The slowest shaft of a button-pressing drive takes torque from the gears, turns a rack pinion and moves a position sensor. It swings 153° each press. Distances are along the shaft from the rack's centreline, in mm.

- Driven by a glass-filled pinion: module 0.4, 10 teeth, shift +0.4, 9.36 away, teeth from 8.85 to 12.6. Ratio 3.6.
- Bearings: Ø5 bore from 2.7 to 4.0; Ø4 bore from 12.8 to 15.0.
- Rack pinion: D bore from 2.55 to -4.4, slid on from the negative end. At 2.55 it is Ø4.89 with its flat 1.67 from the axis, and it narrows by 0.5° a side toward -4.4. The pinion's own neck runs in a Ø6.5 bore from -2.7 to -4.0, so the rack's load is borne on both sides.
- Potentiometer: D bore Ø4.08, flat at 1.54, from -9.1 to -12.75.
- Torque at the current limit: 109 N mm.
- Greased, indoors; 200,000 yearly.

Wheel and shaft are one acetal moulding, so no joint between them has to carry the torque. Acetal also runs well in greased bores and against a glass-filled pinion.

The wheel has 36 teeth and is 3.45 mm thick. From it the shaft only steps down toward the negative end: a 6 mm hub, a 4.85 mm journal, a D of the same diameter for the rack pinion, then a 4 mm D for the potentiometer. The pinion and the potentiometer therefore slide on from that end. The hub's shoulder at 4.1 and a collar at 12.7 locate it lengthwise.

The pinion's D is the shaft's weakest loaded section. Even the 4.1 mm circle inside it sees only about 8 MPa in torsion at 109 N mm. The wheel's teeth bear more: 109 N mm is 15 N at their 7.2 mm pitch radius, and a tooth that takes it all at its tip sees about 35 MPa at the root. Acetal yields at about 60 MPa, so they hold.

Thick acetal sinks, so a 2 mm core runs in from the stub to 2.7, and a ring 1.5 mm deep lightens the wheel's outer face. The mould fills from the shaft's far end, away from teeth and journals.

The part in CadQuery (millimetres):

```python
"""Output gear. The last wheel with the output shaft; z = 0 is the middle of the rack"""

import math
import cadquery as cq

DRAFT = 0.5  # degrees; hub, Ds and core narrow toward -z
LEAD_IN = 0.3
STAGES = [(0.2, 10, 54, 0.4, -0.4), (0.25, 12, 44, 0.3, -0.3), (0.3, 10, 36, 0.5, -0.15), (0.4, 10, 36, 0.4, 0)]
PRESSURE_ANGLE = 20
BACKLASH = 0.15  # modules, taken off the wheels and the rack
THICKENING = (0, 0, 0.2, 0)  # modules that each stage's pinion gains and its wheel gives up: acetal gains from glass-filled nylon
OUTPUT_GEAR_X = (4.1, 9.1, 12.55, 12.7)  # along z: where its hub starts, its wheel starts, its wheel ends and its thrust collar ends
OUTPUT_HUB_D, JOURNAL_D, STUB_D, STUB_END, JOURNAL_PLAY = 6, 5, 4, 14.9, 0.15
SEAT_D, SEAT_FLAT, PINION_HUB = JOURNAL_D - JOURNAL_PLAY, 1.65, 2.55
NECK_END = -4.4
SHAFT_D, SHAFT_FLAT, SHAFT_END = 4, 1.5, -12  # a potentiometer's 4 mm D shaft, 3.5 across the flat
PLATE_X = 2.7


def level(z):
    return cq.Workplane("XY", origin=(0, 0, z))


def gear_outline(plane, module, teeth, shift=0.0, thinning=0.0):
    """An involute spur gear with rounded roots and a tooth on +x."""
    angle = math.radians(PRESSURE_ANGLE)
    pitch = module * teeth / 2
    base, root, tip = pitch * math.cos(angle), pitch - module * (1.25 - shift), pitch + module * (1 + shift)
    foot = root + 0.2 * module
    start = max(base, foot)
    thickness = module * (math.pi / 2 + 2 * shift * math.tan(angle) - thinning)

    def involute(radius):
        roll = math.acos(min(base / radius, 1))
        return math.tan(roll) - roll

    def polar(radius, turn):
        return radius * math.cos(turn), radius * math.sin(turn)

    def flank(tooth, side, radius):
        half = thickness / (2 * pitch) + involute(pitch) - involute(radius)
        return polar(radius, 2 * math.pi * tooth / teeth + side * half)

    middle = (2 * start + tip) / 3
    outline = plane.moveTo(*flank(0, -1, foot))
    for tooth in range(teeth):
        if start > foot:
            outline = outline.lineTo(*flank(tooth, -1, start))
        outline = (
            outline.threePointArc(flank(tooth, -1, middle), flank(tooth, -1, tip))
            .lineTo(*flank(tooth, 1, tip))
            .threePointArc(flank(tooth, 1, middle), flank(tooth, 1, start))
        )
        if start > foot:
            outline = outline.lineTo(*flank(tooth, 1, foot))
        outline = outline.threePointArc(polar(root, 2 * math.pi * (tooth + 0.5) / teeth), flank(tooth + 1, -1, foot))
    return outline.close()


def wheel_outline(plane, stage):
    module, _, teeth, _, shift = STAGES[stage]
    return gear_outline(plane, module, teeth, shift, BACKLASH + THICKENING[stage])


def d_outline(plane, diameter, flat, play=0.0):
    """A round with a flat so far from its middle."""
    radius, x = (diameter + play) / 2, flat + play / 2
    y = math.sqrt(radius**2 - x**2)
    return plane.moveTo(x, -y).lineTo(x, y).threePointArc((-radius, 0), (x, -y)).close()


def d_shaft(start, end, diameter, flat, play=0.0):
    """A D that narrows by the draft from start down to end."""
    narrowing = 2 * (start - end) * math.tan(math.radians(DRAFT))
    top = d_outline(level(start), diameter, flat, play)
    return d_outline(top.workplane(offset=end - start), diameter, flat, play - narrowing).loft()


hub, wheel, face, collar = OUTPUT_GEAR_X
gear = wheel_outline(level(wheel), 3).extrude(face - wheel)
gear = gear.cut(level(face).circle(5.5).circle(OUTPUT_HUB_D / 2).extrude(-1.5))
for diameter, start, end, taper in ((OUTPUT_HUB_D, wheel, hub, DRAFT), (SEAT_D, hub, PINION_HUB, 0),
                                    (OUTPUT_HUB_D, face, collar, 0), (STUB_D - JOURNAL_PLAY, collar, STUB_END, 0)):
    gear = gear.union(level(start).circle(diameter / 2).extrude(end - start, taper=taper))
gear = gear.union(d_shaft(PINION_HUB, NECK_END, SEAT_D, SEAT_FLAT))
gear = gear.union(d_shaft(NECK_END, SHAFT_END, SHAFT_D, SHAFT_FLAT, 0.06))
gear = gear.faces("<Z or >Z").edges().chamfer(LEAD_IN)
gear = gear.cut(level(STUB_END).circle(STUB_D / 4).extrude(PLATE_X - STUB_END, taper=DRAFT))

result = gear
```
